Dust enters a vacuum dock's bag through a 26 mm hole in the chamber's wall, and any that slips past the bag's stiff collar clogs the motor's filter. This part closes that gap. The collar has a matching 26 mm hole. It slides down along the wall each time the bag is changed, and a holder keeps it 1.4 to 1.5 mm from the wall. The holder's nearest side is 21 mm from the hole's centre. The chamber works at up to 16 kPa below the room. Make 100,000 a year, one for each dock.

The collar arrives sideways, so the seal must be soft enough to be slid over and must not stop the bag going in. I use a ring of skinned polyurethane foam 2 mm thick, squeezed by 0.5 to 0.6 mm in the gap. With a 26 mm hole and a 34 mm outside it has about 377 mm², so it presses on the collar with no more than about 3 N, and a bag still slides down by hand.

The 4 mm width gives the adhesive enough hold against that sideways drag, and leaves 4 mm to the holder. The hole equals the wall's, so the dust meets no step. Cut from adhesive-backed sheet on a steel-rule die, it needs no mould, and it stays on the wall when the bag is thrown away.

CAD program (CadQuery, mm):

```python
"""Collar seal."""

import cadquery as cq

BAG_INLET_D = 26

thickness = 2

result = (
    cq.Workplane("XY")
    .circle((BAG_INLET_D + 8) / 2)
    .circle(BAG_INLET_D / 2)
    .extrude(thickness)
)
```
